Main half of a rail timer's case; it carries everything else. Coordinates in mm: x from the module's middle, y forward from the rail's face, z from the bottom.

- Rail: 35 wide, centred at z 40.5, lips 1 thick. Stay within x ±8.75 and y -5.5.
- Nose: z 18 to 63, y 44 to 60.
- Terminal blocks: y 19.3 to 44, 12.4 high, at z 0 and at the top, z 81.
- Lid: meets you at x -7.15; no screws or glue.
- Relay: reaches x 7.4.
- Boards, 1 thick: the main one seats at x -4.9, the dial one spans y 51.9 to 52.9.
- Front plate: y 58.4 to 60; rails on its back slide in behind lips of the nose.
- Latch below the rail: 12.2 wide, slides 2.5 down on a coil spring 2.7 across.
- Dials (x, z): (1.3, 28.6) and (1.3, 46) turn 220°; (2, 37.3) and (2, 54.7) turn 228°. Stop their lugs, radius 2.8, at y 57.1 to 58.3, against 0.1 N m.
- Cover pins: 1.4, at y 64.7, z 61.2.

A 50 N knock puts 86 N on the latch. Indoors, -20 to +60 °C, mains inside; 200,000 a year.

The relay leaves almost no width, so I mould the shell across the module in flame-retardant PC-ABS. The draw is 15.9 mm, and 0.5° of draft costs 0.14 mm. The side wall is 1.2 mm, which clears the relay by 0.15 mm.

The rail recess is 35.3 mm. Hook and latch channel run the full 17.5 mm, beyond the lid's seam, so the 86 N stays in one piece. The channel's lips hold the latch from behind, and a stud in the channel carries its spring.

The lid needs something to snap onto. Six nibs stand 2 mm in from the outline, each cored through a window in the side wall, which saves six slides.

Behind the face, a forked rib reaches from the side wall to each dial. Its two faces stop the lug at the ends of the scale. At 0.1 N m they bear about 43 MPa, so this needs a test.

The part in CadQuery (millimetres):

```python
"""Shell."""

import math

import cadquery as cq

WIDTH, HEIGHT, BACK, SHOULDER, NOSE, NOSE_H, RECESS = 17.5, 81, -5.4, 44, 60, 45, 35.3
WALL, DRAFT, PLAY, EDGE_R, ROOT_R = 1.2, 0.5, 0.1, 0.4, 0.3
LID_RIM = 1.6
SIDE, MID = WIDTH / 2, HEIGHT / 2
SEAM, FLOOR = LID_RIM - SIDE, SIDE - WALL
NOSE_LO, NOSE_HI, RAIL_LO, RAIL_HI = MID - NOSE_H / 2, MID + NOSE_H / 2, MID - RECESS / 2, MID + RECESS / 2
RAIL_HOOK = [(BACK, RAIL_HI + 1), (-2.8, RAIL_HI - 2), (-1.5, RAIL_HI - 0.25), (-0.9, RAIL_HI), (0, RAIL_HI)]
RAIL_HOOK_TOP = 60.1
HEEL = [(0, RAIL_LO), (-2, RAIL_LO), (BACK, RAIL_LO - 1), (BACK, 9.5), (BACK + 1, 0)]
PIVOT_Y, EAR_R, PIVOT_D = 64.7, 1.8, 1.6
PIVOT_Z = NOSE_HI - EAR_R
HOOKS = [(BACK, 64.4, 0), (0.2, 10.8, 0), (9.7, 0, 90), (47, NOSE_LO, 90), (43.8, NOSE_HI, -90), (6.4, HEIGHT, -90)]
WINDOW_L, WINDOW_IN, TAB_T = 5.6, 2.6, 1
HOOK_W = 4.2
HOOK_X = 2
NIB_IN = 2
RIB_T = 0.9
RIB_IN = 2.8
SWELL = 0.6
SWELL_L = 8
CHANNEL_W, CHANNEL_D, OPENING_W, SLOT_W, LIP_Z = 12.9, 3.55, 10, 3.4, 8
LATCH_W = 12.2
STUD_W = 1.8
STUD_H = 2.4
STUD_LO = 4
STUD_HI = 5.8
PRONG_BARB = 0.9
PRONG_Z = 3.5
SCOOP_W, SCOOP = 11.8, 4.6  # room for the screwdriver
BLOCK_Y, BLOCK_H, STEP = 19.3, 12.4, 2.2
SCREW_L = 8
BAR_Y = 30.3
BAR_T = 1
FENCE_L = 11
SKIRT_X = (7.17, 7.85)
SKIRT_L = 7
SKIRT_Z = 17
CLAW_Y = 40.6
HEAD_Y = BAR_Y + BAR_T / 2 + SCREW_L
FRONT = cq.Location(cq.Plane((0, NOSE, MID), (-1, 0, 0), (0, 1, 0)))
PLATE_T, LIP_T, LIP_IN = 1.6, 1.1, 2.1
DIAL_D, DIAL_PITCH, DIAL_FIRST, KNOB_X, SELECTOR_X = 6.3, 8.7, -11.9, -1.3, -2
KNOB_SWEEP = 220
SELECTOR_SWEEP = 228
KNOBS = [(KNOB_X, DIAL_FIRST + k * DIAL_PITCH) for k in (0, 2)]
SELECTORS = [(SELECTOR_X, DIAL_FIRST + k * DIAL_PITCH) for k in (1, 3)]
STEM_D = 3.4
LUG_R = 2.8
LUG_W = 1.6
LUG_T = 1.2
BOARD_T = 1
BOARD_X = -4.9
DIAL_BOARD_Y = 52.9
RIBS = [(0, 50, 0), (16, 0, 90), (16, HEIGHT, -90),
        *[(DIAL_BOARD_Y - BOARD_T / 2 + dy, z, way) for dy in (-1.2, 1.2) for z, way in ((NOSE_LO, 90), (NOSE_HI, -90))]]


def rect(u0, u1, v0, v1):
    return [(u0, v0), (u1, v0), (u1, v1), (u0, v1)]


def both_sides(half):
    return half + [(-u, v) for u, v in reversed(half)]


def both_ends(points):
    return [points, [(y, HEIGHT - z) for y, z in reversed(points)]]


def normals(points):
    """The inward normal of each side of a counterclockwise outline, from its corner to the next."""
    sides = [(u1 - u0, v1 - v0) for (u0, v0), (u1, v1) in zip(points, points[1:] + points[:1])]
    return [(-dv / math.hypot(du, dv), du / math.hypot(du, dv)) for du, dv in sides]


def outline(points, inset=0):
    """The corners after every side has moved inward."""
    inward = normals(points)
    moved = []
    for i, (u, v) in enumerate(points):
        (a, b), (c, d) = inward[i - 1], inward[i]
        step = inset / (1 + a * c + b * d)
        moved.append((u + step * (a + c), v + step * (b + d)))
    return moved


def prism(plane, corners, start, end, taper=0, radius=0, rounds={}):
    """A list of corners, extruded between two levels of a plane; taper narrows it toward the end, radius rounds that end.

    rounds gives the radius at the start for each convex corner that is rounded."""
    rise = end - start
    shrink = abs(rise) * math.tan(math.radians(taper))
    low = [cq.Vector(u, v, start) for u, v in corners]
    high = [cq.Vector(u, v, end) for u, v in outline(corners, shrink)]
    rings = [low, high] + [[low[i - 1], low[i], high[i], high[i - 1]] for i in range(len(corners))]
    faces = [cq.Face.makeFromWires(cq.Wire.makePolygon(ring, close=True)) for ring in rings]
    body = cq.Workplane(obj=cq.Solid.makeSolid(cq.Shell.makeShell(faces)))
    for corner, r in rounds.items():
        # The sharp corner gives way to a sector of a cone
        i = corners.index(corner)
        u, v = outline(corners, r)[i]
        (a, b), (c, d) = normals(corners)[i - 1], normals(corners)[i]
        reach = 1.5
        wedge = [(u, v), (u - reach * r * a, v - reach * r * b),
                 (u + reach * (corner[0] - u), v + reach * (corner[1] - v)), (u - reach * r * c, v - reach * r * d)]
        sector = (
            cq.Workplane(cq.Plane((u, v, start), (-a, -b, 0), (-b, a, 0)))
            .polyline([(0, 0), (r, 0), (r - shrink, rise), (0, rise)]).close()
            .revolve(math.degrees(math.acos(a * c + b * d)), (0, 0, 0), (0, 1, 0))
        )
        body = body.cut(cq.Workplane("XY", origin=(0, 0, start)).polyline(wedge).close().extrude(rise)).union(sector)
    if radius:
        body = body.faces(">Z" if rise > 0 else "<Z").edges().fillet(radius)
    return body.val().moved(cq.Location(cq.Plane.named(plane)))


def on_walls(places):
    """Frames on the case's outline: x across the module, y inward, z along the wall."""
    return [cq.Location((0, y, z), (1, 0, 0), way) for y, z, way in places]


def hooks():
    """Each hook's frame and its two ends; the one at the root of the nose has only half a wall beside it."""
    return [(place, SHOULDER - y if z == NOSE_HI else -HOOK_W / 2, HOOK_W / 2) for place, (y, z, _) in zip(on_walls(HOOKS), HOOKS)]


def dial_stop(at, sweep):
    """A forked rib behind the front plate: it carries the plate, shuts the keyhole and stops the dial's lug at both ends of the scale."""
    top = -PLATE_T - PLAY
    stop = cq.Workplane(obj=prism("YZ", rect(-LUG_R, LUG_R, top - LUG_T + PLAY, top), -FLOOR - at[0], 0, DRAFT))
    stop = stop.cut(cq.Workplane("XY").circle(STEM_D / 2 + 0.2).extrude(WIDTH / 2, both=True))
    for way in (-1, 1):
        lug = prism("XY", rect(0, DIAL_D, *sorted((way * LUG_W / 2, -way * LUG_R))), -DIAL_D, 0)
        stop = stop.cut(lug.moved(cq.Location((0, 0, 0), (0, 0, 1), way * sweep / 2)))
    return stop.val().moved(FRONT * cq.Location((at[0], at[1], 0)))


def silhouette():
    """The corners of the case and the radii of the rounded ones."""
    tip = PIVOT_Y + EAR_R
    corners = [(SHOULDER, 0), (SHOULDER, NOSE_LO), (NOSE, NOSE_LO), (NOSE, PIVOT_Z - 3), (tip, PIVOT_Z - 1.6), (tip, NOSE_HI),
               (SHOULDER, NOSE_HI), (SHOULDER, HEIGHT), *both_ends(HEEL[-2:])[1], *RAIL_HOOK, *HEEL]
    rounds = {corner: EAR_R - PLAY for corner in corners if corner[0] == tip}
    rounds.update({corner: EDGE_R + 0.3 for corner in corners if corner[0] < -2.5 and corner[1] > MID})
    return corners, rounds


def pivot_hole():
    return cq.Solid.makeCylinder(PIVOT_D / 2, WIDTH, cq.Vector(-SIDE, PIVOT_Y, PIVOT_Z), cq.Vector(1, 0, 0))


def block_seat(gap=0):
    return [(BLOCK_Y + STEP - gap, 0), (SHOULDER, 0), (SHOULDER, BLOCK_H + gap), (BLOCK_Y - gap, BLOCK_H + gap),
            (BLOCK_Y - gap, STEP - gap), (BLOCK_Y + STEP - gap, STEP - gap)]


def room(inset, front):
    """The inside of the case, inset from the outer faces of its walls and ending at y = front."""
    low, high = both_ends([(BLOCK_Y - PLAY, 0), (BLOCK_Y - PLAY, BLOCK_H + PLAY), (SHOULDER, BLOCK_H + PLAY),
                           (SHOULDER, NOSE_LO), (front + inset, NOSE_LO)])
    return outline([(SCOOP, 0), *low, *high, *both_ends(HEEL[-2:])[1], (BACK, RAIL_HI), (0, RAIL_HI),
                    (0, RAIL_LO + SWELL_L), (SWELL, RAIL_LO), (0, RAIL_LO - SWELL_L), (0, SCOOP)], inset)


def skirt_outline():
    """The terminal housing's skirt, which laps behind the side wall and stands highest beside the bar."""
    rear, front, low, half = BAR_Y - FENCE_L / 2, HEAD_Y - 0.3, BLOCK_H + WALL, SKIRT_L / 2
    return [(rear, BLOCK_H), (front, BLOCK_H), (front, low), (BAR_Y + half + 1, low), (BAR_Y + half, SKIRT_Z),
            (BAR_Y - half, SKIRT_Z), (BAR_Y - half - 1, low), (rear, low)]


def skirt_rebates(side):
    return [prism("YZ", outline(skirt, -PLAY), 0, side * (SKIRT_X[1] + PLAY)) for skirt in both_ends(skirt_outline())]


def shell_hollows():
    """The room, the plate's seat, and the gaps and rebates for the fences and skirts of the terminal blocks."""
    end = NOSE - PLATE_T - 2 * PLAY
    seat = sum(both_ends([(end - 2, NOSE_LO + LIP_IN), (end, NOSE_LO + LIP_IN), (end, NOSE_LO - 1), (NOSE + 8, NOSE_LO - 1)]), [])
    gaps = [prism("YZ", gap, SEAM, FLOOR, DRAFT)
            for gap in both_ends(rect(BAR_Y - FENCE_L / 2 - 0.3, CLAW_Y + 0.2, BLOCK_H - 0.5, BLOCK_H + 2))]
    return [prism("YZ", room(WALL, end - LIP_T), SEAM, FLOOR, DRAFT, ROOT_R), prism("YZ", seat, SEAM, FLOOR, DRAFT), *gaps, *skirt_rebates(1)]


def shell_windows():
    window = (
        cq.Workplane("YZ", origin=(SIDE, 0, 0))
        .polyline(rect(TAB_T - 0.15, WINDOW_IN, -WINDOW_L / 2, WINDOW_L / 2)).close()
        .workplane(offset=HOOK_X - SIDE)
        .polyline(rect(TAB_T, NIB_IN, -HOOK_W / 2, HOOK_W / 2)).close()
        .loft(ruled=True)
        .val()
    )
    return [window.moved(place) for place in on_walls(HOOKS)]


def shell_channel():
    return [prism("XY", rect(-CHANNEL_W / 2, CHANNEL_W / 2, -CHANNEL_D, 0.2), 0, RAIL_LO, DRAFT),
            prism("XY", both_sides([(LATCH_W / 2 + PRONG_BARB + 0.3, y) for y in (-CHANNEL_D, 0.2)]), 0, PRONG_Z, DRAFT),
            prism("XY", rect(-SCOOP_W / 2, SCOOP_W / 2, -1, SCOOP + 1), 0, SCOOP, 1)
            .intersect(prism("YZ", [(0, 0), (SCOOP, 0), (0, SCOOP)], -SIDE, SIDE))]


def shell_opening():
    """A wide opening, narrowed to a slot by a lip on either side."""
    start, end = CHANNEL_D - 0.5, 1 - BACK
    opening = prism("XZ", rect(-OPENING_W / 2, OPENING_W / 2, -1, RAIL_LO + 1), start, end, -1)
    right = prism("XZ", rect(SLOT_W / 2, OPENING_W, -2, LIP_Z), start, end, 1, rounds={(SLOT_W / 2, LIP_Z): 1})
    left = prism("XZ", rect(-OPENING_W, -SLOT_W / 2, -2, LIP_Z), start, end, 1, rounds={(-SLOT_W / 2, LIP_Z): 1})
    return opening.cut(right, left)


case, case_rounds = silhouette()
shell = cq.Workplane(obj=prism("YZ", case, SEAM, SIDE, DRAFT, EDGE_R, case_rounds))
for seat in both_ends(block_seat(PLAY)):
    shell = shell.cut(prism("YZ", seat, SEAM, SIDE, -DRAFT))
for hollow in shell_hollows():
    shell = shell.cut(hollow)
rib = prism("YZ", rect(WALL / 2, RIB_IN, -RIB_T / 2, RIB_T / 2), BOARD_X, FLOOR, -DRAFT)
for place in on_walls(RIBS):
    shell = shell.union(rib.moved(place))
for stop in [dial_stop(at, KNOB_SWEEP) for at in KNOBS] + [dial_stop(at, SELECTOR_SWEEP) for at in SELECTORS]:
    shell = shell.union(stop)
# A web ties the wall in front of the latch to the seat of the terminal block
web = [(WALL, RAIL_LO - 2), (BLOCK_Y - 1, BLOCK_H + 0.2), (BLOCK_Y - 1, BLOCK_H + WALL), (WALL, RAIL_LO - 1)]
shell = shell.union(prism("YZ", web, BOARD_X, FLOOR, -DRAFT))
# Under each window, a nib for the lid's hook and a tab that locates the lid
nib = [(HOOK_X, TAB_T), (HOOK_X, NIB_IN), (HOOK_X - 0.6, NIB_IN), (HOOK_X - 2.4, TAB_T)]
for place, start, end in hooks():
    shell = shell.union(prism("XY", nib, start, end).moved(place))
    shell = shell.union(prism("XY", rect(-SIDE, SEAM, 0, TAB_T), start - 0.4, end + 0.4).moved(place))
# The rail hook and the latch's channel take the full width
hook_wall = [(0, RAIL_HI + TAB_T), (BACK + TAB_T, RAIL_HI + TAB_T), (BACK + TAB_T, RAIL_HOOK_TOP), (BACK, RAIL_HOOK_TOP)]
shell = shell.union(prism("YZ", [*RAIL_HOOK, *hook_wall], SEAM, -SIDE, rounds={corner: EDGE_R + 0.3 for corner in RAIL_HOOK[:2]}))
shell = shell.union(prism("YZ", [*HEEL, (WALL, 0), (WALL, RAIL_LO)], SEAM, -SIDE))
for tool in [*shell_windows(), *shell_channel(), shell_opening(), pivot_hole()]:
    shell = shell.cut(tool)
# The latch's spring stands on this stud
shell = shell.union(prism("YZ", rect(-STUD_H, 1, STUD_LO, STUD_HI), -STUD_W / 2, STUD_W / 2))

result = shell
```
